Each driven wheel of a hotel robot has an upright spring damper. This bracket holds the damper's upper eye under the robot's deck. Measure from the deck's underside, above the damper's axis.

- Eye: 32 wide, 18 in diameter, both end edges bevelled 1.5 at 45°, centre 15 below the deck, on a level pin of 9.95 diameter that runs across the robot.
- Spring seat: a collar on the damper, 34 in diameter, whose top is 14 below the eye's centre.
- Deck: 4 thick aluminium with two 4.5 holes, 13 apart along the pin's direction. The screws go in from above, and nobody can reach a nut.
- Load: 86 N upward at rest, up to 540 N in a shock on the damper's end stop; 34 N downward when the robot is lifted.
- The eye must swing a little without rattling sideways.
- The wheel's guide towers leave 66 of room fore and aft.
- 4,000 a year, indoors.

Shocks push the bracket up against the deck, so its screws only ever hold the 34 N of a hanging wheel. That allows a plain U of 4 mm S355, laser cut, bent and zinc plated.

The legs stand 32.4 mm apart inside, 0.2 mm clear of the eye on each side. The 10 mm pin holes are reamed in line after bending, because holes cut in the flat would not line up well enough. At 540 N the pin presses on two walls of 4 x 10 mm with 6.8 MPa.

Two M4 threads, 13 mm apart, are cut straight into the web. Its 4 mm gives nearly six turns, so no nut is needed. The threads stay on the flat, clear of the bends.

The bracket is 26 mm long fore and aft. Its legs end 12 mm below the pin's centre, with 9 mm corners.

The model, in CadQuery:

```python
"""Clevis."""

import cadquery as cq

PIN_D = 10
CLEVIS_W, CLEVIS_T, CLEVIS_L, CLEVIS_PITCH, CLEVIS_DROP = 40.4, 4, 26, 13, 15


def bent(width, height, t, length):
    """Sheet of thickness t bent to a U, open downwards, with inside radii of t and its top at z = 0."""
    outside = (
        cq.Workplane("XY", origin=(0, 0, -height))
        .box(width, length, height, centered=(True, True, False))
        .edges("|Y and >Z")
        .fillet(2 * t)
    )
    inside = (
        cq.Workplane("XY", origin=(0, 0, -height))
        .box(width - 2 * t, length, height - t, centered=(True, True, False))
        .edges("|Y and >Z")
        .fillet(t)
    )
    return outside.cut(inside)


pin = cq.Workplane("YZ").center(0, -CLEVIS_DROP).circle(PIN_D / 2).extrude(CLEVIS_W, both=True)

clevis = (
    bent(CLEVIS_W, CLEVIS_DROP + 12, CLEVIS_T, CLEVIS_L)
    .edges("|X and <Z")
    .fillet(9)
    .cut(pin)
    .faces(">Z")
    .workplane(origin=(0, 0, 0))
    .rarray(CLEVIS_PITCH, 1, 2, 1)
    .hole(4)
)

result = clevis
```
